- Two of these, face to face, hold a bundle of cables or hoses on a welding robot.
- The bundle is 30 mm across, either bare or in a slit rubber liner of that size. The liner's lips stand 35 mm apart and must sit outside the clamp.
- Bundle axis: 25 mm above the mounting face.
- Mounting face: flat, with two M6 threads 52 mm apart, centred across the bundle.
- Load: the tug of a moving bundle, reversing with every cycle.
- Spatter, dust and some oil. Fitters open the clamps to change worn lines.
- Five clamps on each robot: 8,000 halves a year.

At 8,000 a year with one constant section, an extrusion pays. The bar comes with its half-round groove and rounded outer corners, so only sawing, drilling and tumbling remain. 6063 extrudes cleanly and needs no paint here.

Each half is 25 mm high with a groove of 15 mm radius, which puts the bundle's axis on the split and leaves 10 mm of metal under it. Lower and upper halves are then the same piece, turned over. I saw it 35 mm long to fit between the liner's lips, which stop the liner creeping out.

The two 6.6 mm holes lie 26 mm from the middle. That leaves 7.7 mm to the groove, and the 68 mm width leaves 4.7 mm outside them. One pair of long M6 screws closes the clamp and fixes it down, so a fitter undoes two screws to free a bundle.

The model, in CadQuery:

```python
"""Clamp half."""

import cadquery as cq

BUNDLE, CLAMP_H, CLAMP_EDGE = 30, 25, 3
WIDTH, LENGTH = 68, 35
CLEAR = 6.6  # clearance for M6
CLAMP_SCREWS = [(0, -26), (0, 26)]

groove = cq.Workplane("YZ", origin=(0, 0, CLAMP_H)).circle(BUNDLE / 2).extrude(LENGTH, both=True)

result = (
    cq.Workplane("XY")
    .box(LENGTH, WIDTH, CLAMP_H, centered=(True, True, False))
    .edges("|X and <Z")
    .fillet(CLAMP_EDGE)
    .cut(groove)
    .faces("<Z")
    .workplane(origin=(0, 0, 0))
    .pushPoints(CLAMP_SCREWS)
    .hole(CLEAR)
)
```
